Two headlights and an infrared emitter sit in the nose of a small toy drone, and this piece is the lower half of that nose. Measure from the lamps' front face on the centreline, at the height of the lamp axes, which is also the seam with the upper half. The lamps are at x = ±20.6: each has a clear disc 13 across and 0.5 thick at the face, and a 3 mm LED whose flange is 1 thick, with its back 6 behind the face. The emitter, also 3 mm, looks out at x = 0, 1.3 above the seam, through a front wall 8.5 behind the face. The upper half has screw bosses at x = ±9, 12.5 back, and x = ±25.1, 8.9 back; they end 0.7 below the seam in round stubs, 3.1 across on the inner pair and 2.9 on the outer. The frame offers two bosses at x = ±20.6, 22.5 back, with tops 3.4 below the seam. All the screws are 1.4 mm tapping screws with heads 2.7 across. The nose's rear edge meets the frame and the top shell, with a gap of 0.1, along an arc of radius 84 that bulges backward and lies 18.9 back on the centreline. The yearly need is 200,000.

Splitting the nose through the lamp axes makes each lamp's bore a half round, so the LEDs are simply laid in and the ABS moulding needs no side cores for them. The seam steps up in the middle to pass through the emitter's port too, which sits 1.3 mm higher.

Behind each clear disc the bore narrows in four steps to the LED, and a pillar stops the LED's flange. Four 5 mm bosses take the screws from below. Their pockets are 3.2 mm across: the inner pair locates the halves with 0.1 mm of play, and the outer pair has 0.3 mm, which leaves room for shrinkage over the longer distance.

Two ears, 1.1 mm thick, reach back over the frame's bosses. Each grows from a pillar at the rear edge and has a 1.6 mm screw hole.

The model, in FreeCAD:

```python
"""Nose bottom. The nose points to -y and z is up; the brief's datum, on the lamps' front face, is at (0, -64.5, 41)."""

import math
import FreeCAD as App
import Part
from FreeCAD import Vector

WALL = 1.1
DRAFT, LEAST_DRAFT = 0.8, 0.6
DOWEL_D, DOWEL_H, DOWEL_PLAY = 3.1, 0.7, 0.1  # the end of a screw boss that stands in the other half's boss
CLEAR = 1.6
SINK = 3.1
LAMP_Z = 41  # height of the lamp axes, and of the seam between the nose's halves
NOSE_SEAM_Y, NOSE_SEAM_R = -45.6, 84
BRIDGE_Z = 36.5
PORT_D = 3.1
LAMP_X, LAMP_Y, LAMP_D, LED_D = 20.6, -64.5, 13, 3
BARREL = [(LAMP_Y, 7.45), (-54, 9.0), (-44, 9.8)]  # y and radius
BROW_Y, BROW_TOP, NOSE_BLEND = -56, (45.3, 46.6), 3
FRONT_PORT_Z, FRONT_PORT_TAB = 42.3, 11.5
NOSE_SCREWS = [(9, -52), (25.1, -55.6)]
NOSE_EAR, NOSE_EAR_Z, NOSE_EAR_W = (20.6, -42), (37.6, 38.7), 5.2
LENS_T, LAMP_STEP, LAMP_STEPS, LAMP_RING = 0.5, (0.8, 0.5), 4, 4.9  # the clear disc, and the stepped cone behind it: width and depth of a step, radius of the first
LAMP_BACK, LED_Z = 3.6, -6  # the back of the cone's wall and the LED's flange, behind the lamp's face
TOP, FRONT = "top", "front"  # FRONT's heights run toward the nose


def lean(height, draft=DRAFT):
    return abs(height) * math.tan(math.radians(draft))


def rect(x0, x1, y0, y1, r=0):
    return [(x0, y0, r), (x1, y0, r), (x1, y1, r), (x0, y1, r)]


def corners(points, grow):
    """The polygon (x, y, corner radius) moved out by grow; each corner is a point, or the three points of its arc."""
    spots = [Vector(p[0], p[1], 0) for p in points]
    hand = math.copysign(1, sum(a.cross(b).z for a, b in zip(spots, spots[1:] + spots[:1])))
    found = []
    for k, spot in enumerate(spots):
        a = (spot - spots[k - 1]).normalize()
        b = (spots[(k + 1) % len(spots)] - spot).normalize()
        na, nb = Vector(a.y, -a.x, 0) * hand, Vector(b.y, -b.x, 0) * hand
        mitre = (na + nb) * (1 / (1 + na.dot(nb)))
        bulge = math.copysign(1, a.cross(b).z * hand)
        if len(points[k]) < 3 or not points[k][2]:
            found.append([spot + mitre * grow])
            continue
        r = bulge * max(points[k][2] + bulge * grow, 0.15)
        centre = spot + mitre * (grow - r)
        found.append([centre + n * r for n in (na, Vector(mitre).normalize(), nb)])
    return found


def sketched(ring):
    """The face inside a ring of corners, in lines and arcs."""
    edges = []
    for before, corner in zip(ring[-1:] + ring, ring):
        edges.append(Part.LineSegment(before[-1], corner[0]).toShape())
        if len(corner) == 3:
            edges.append(Part.Arc(*corner).toShape())
    return Part.Face(Part.Wire(edges))


def prism(points, *levels):
    """An upright block on a rectangle that stands out by grow at each (height, grow), in true planes and cones."""
    rings = [[[p + Vector(0, 0, height) for p in corner] for corner in corners(points, grow)] for height, grow in levels]
    faces = [sketched(rings[0]), sketched(rings[-1])]
    for low, high in zip(rings, rings[1:]):
        for k, (a, b) in enumerate(zip(low, high)):
            start = low[k - 1][-1]
            faces.append(Part.Face(Part.makePolygon([start, a[0], b[0], high[k - 1][-1], start])))
            if len(a) == 3:
                side = Part.LineSegment(a[0], b[0]).toShape()
                faces.append(side.revolve(Part.Circle(*a).Center, Vector(0, 0, 1), 90))
    shell = Part.makeShell(faces)
    shell.sewShape()
    return Part.makeSolid(shell)


def drafted(points, base, tip, draft=DRAFT):
    """A rib, pad or pocket: its size holds at base, and it narrows toward tip."""
    return prism(points, (base, 0), (tip, -lean(tip - base, draft)))


def straight(points, start, end, grow=0):
    """An extrusion of an outline (y, z) without draft, between two x."""
    ring = [[Vector(start, p.x, p.y) for p in corner] for corner in corners(points, grow)]
    return sketched(ring).extrude(Vector(end - start, 0, 0))


def turned(profile, x=0, y=0, on=TOP):
    """A revolve of (radius, height) about the normal of a plane at x, y."""
    if on == TOP:
        centre, axis, out = Vector(x, y, 0), Vector(0, 0, 1), Vector(1, 0, 0)
    else:
        centre, axis, out = Vector(x, 0, y), Vector(0, -1, 0), Vector(0, 0, 1)
    points = [centre + out * r + axis * height for r, height in profile]
    return Part.Face(Part.makePolygon(points + points[:1])).revolve(centre, axis, 360)


def peg(x, y, d, base, tip, draft=DRAFT, on=TOP):
    """A boss, pin or hole: d across at base, narrowing toward tip."""
    return turned([(0, base), (d / 2, base), (d / 2 - lean(tip - base, draft), tip), (0, tip)], x, y, on)


def screw_way(x, y, outside, head, through, sink=SINK, clear=CLEAR):
    """Counterbore from outside down to the face under the head, and the clearance hole on to through."""
    return turned([(0, outside), (sink / 2 + lean(head - outside), outside), (sink / 2, head), (clear / 2, head), (clear / 2, through), (0, through)], x, y)


def beyond(points):
    """All on one side of a line (y, z), right across the aircraft; the points close the outline."""
    return straight(points, -70, 70)


def pair(*solids):
    """Features of the left side, and their mirror images."""
    return [*solids, *(s.mirror(Vector(0, 0, 0), Vector(1, 0, 0)) for s in solids)]


def both_sides(spots):
    return [(side * x, y) for x, y in spots for side in (1, -1)]


def nose_zone(grow):
    """All that lies ahead of the curved seam behind the lamps."""
    r, slope = NOSE_SEAM_R + grow, lean(13)
    return turned([(0, LAMP_Z - 13), (r - slope, LAMP_Z - 13), (r, LAMP_Z), (r - slope, LAMP_Z + 13), (0, LAMP_Z + 13)], 0, NOSE_SEAM_Y - NOSE_SEAM_R)


def barrel(inset):
    (y0, r0), (y1, r1), (y2, r2) = BARREL
    y0, r0 = y0 + inset, r0 + 0.16 * inset
    a, b, c = [Vector(LAMP_X, y, LAMP_Z + r - inset) for y, r in ((y0, r0), (y1, r1), (y2, r2))]
    back, front = [Vector(LAMP_X, y, LAMP_Z) for y in (y2, y0)]
    face = sketched([[a, b, c], [back], [front]])
    return face.revolve(front, Vector(0, 1, 0), 360)


def brow(inset):
    """The bridge between the lamps."""
    back = BARREL[-1][0] + inset
    return straight([(BROW_Y + 0.1, BRIDGE_Z, 1.6), (BROW_Y, LAMP_Z, 40), (BROW_Y + 0.1, BROW_TOP[0], 1.6), (back, BROW_TOP[1]), (back, BRIDGE_Z)], -LAMP_X + 3, LAMP_X - 3, -inset)


def between(y0, y1):
    """A slice across the nose, drafted both ways from its seam."""
    slope = lean(10, LEAST_DRAFT)
    return beyond([(y0 + slope, LAMP_Z - 10), (y1 - slope, LAMP_Z - 10), (y1, LAMP_Z), (y1 - slope, LAMP_Z + 10), (y0 + slope, LAMP_Z + 10), (y0, LAMP_Z)])


def lamp_bores():
    """The port in the brow, and in each barrel the seat of the clear disc, the stepped cone and the seat of the LED."""
    (width, depth), face, bore = LAMP_STEP, -LAMP_Y, LED_D / 2 + 0.03
    steps = [p for k in range(LAMP_STEPS) for p in ((LAMP_RING - width * k, face - LENS_T - depth * k - 0.04), (LAMP_RING - width * k - 0.1, face - LENS_T - depth * (k + 1) + 0.04))]
    cone = turned([(0, face + 1), (LAMP_D / 2 + 0.05, face + 1), (LAMP_D / 2 + 0.05, face - LENS_T), *steps, (bore, steps[-1][1] - 0.05), (bore, face + LED_Z), (0, face + LED_Z)], LAMP_X, LAMP_Z, on=FRONT)
    return [peg(0, FRONT_PORT_Z, PORT_D, -BROW_Y - 2.6, -BROW_Y + 1, 0, on=FRONT), *pair(cone)]


def lamp_room():
    """The hollow of the left barrel, with a pillar for the LED's flange to stop on."""
    pillar = prism(rect(LAMP_X - 2.5, LAMP_X + 2.5, LAMP_Y, LAMP_Y - LED_Z - 1), (LAMP_Z - 10, lean(10, LEAST_DRAFT)), (LAMP_Z, 0), (LAMP_Z + 10, lean(10, LEAST_DRAFT)))
    return barrel(WALL).common(between(LAMP_Y + LAMP_BACK, -30)).cut(pillar)


def nose():
    """Both halves of the nose as one hollow body."""
    part = brow(0).fuse(pair(barrel(0))).removeSplitter()
    blends = [e for e in part.Edges if isinstance(e.Curve, Part.BSplineCurve) and abs(e.CenterOfMass.x) < LAMP_X - 4]
    part = part.makeFillet(NOSE_BLEND, blends)
    part = part.cut([brow(WALL), *pair(lamp_room())])
    part = part.common(nose_zone(0))
    part = part.fuse(peg(0, FRONT_PORT_Z, PORT_D + 1.9, -BROW_Y - 0.5, -BROW_Y + 0.25, 0, on=FRONT))
    return part.cut(lamp_bores()).removeSplitter()


def nose_underside():
    """All below the nose's seam, which steps up to pass through the port."""
    half = FRONT_PORT_TAB / 2
    below = Part.makeBox(80, 45, LAMP_Z - 20, Vector(-40, -75, 20))
    return below.fuse(drafted(rect(-half, half, -60, BROW_Y + 2.5), LAMP_Z, FRONT_PORT_Z, 5)).removeSplitter()


def nose_body():
    return brow(0.5).fuse(pair(barrel(0.5))).removeSplitter()


def nose_ear():
    """A pillar at the rear edge, and the ear that reaches from it over a boss of the frame"""
    x, y = NOSE_EAR
    plan = rect(x - NOSE_EAR_W / 2, x + NOSE_EAR_W / 2, -50, y + NOSE_EAR_W / 2, 0.8)
    return [drafted(plan, *NOSE_EAR_Z[::-1], -DRAFT), drafted(plan, NOSE_EAR_Z[1], 30, -DRAFT).common(nose_body()).common(nose_zone(0))]


def nose_screw_ways():
    return [screw_way(x, y, 29, LAMP_Z - DOWEL_H - WALL, LAMP_Z - DOWEL_H) for x, y in both_sides(NOSE_SCREWS)]


bottom = nose().common(nose_underside())
body = nose_body()
bosses = [peg(x, y, SINK + 1.9, LAMP_Z, 30, -DRAFT).common(body) for x, y in both_sides(NOSE_SCREWS)]
bottom = bottom.fuse(bosses).removeSplitter()
bottom = bottom.fuse(pair(*nose_ear())).removeSplitter()
bottom = bottom.cut([*nose_screw_ways(), *pair(peg(*NOSE_EAR, CLEAR, 37, 40, 0), *[peg(x, y, DOWEL_D + DOWEL_PLAY, LAMP_Z - DOWEL_H, LAMP_Z + 0.1, 0) for x, y in NOSE_SCREWS])])

result = bottom.removeSplitter()
Part.show(result)
```
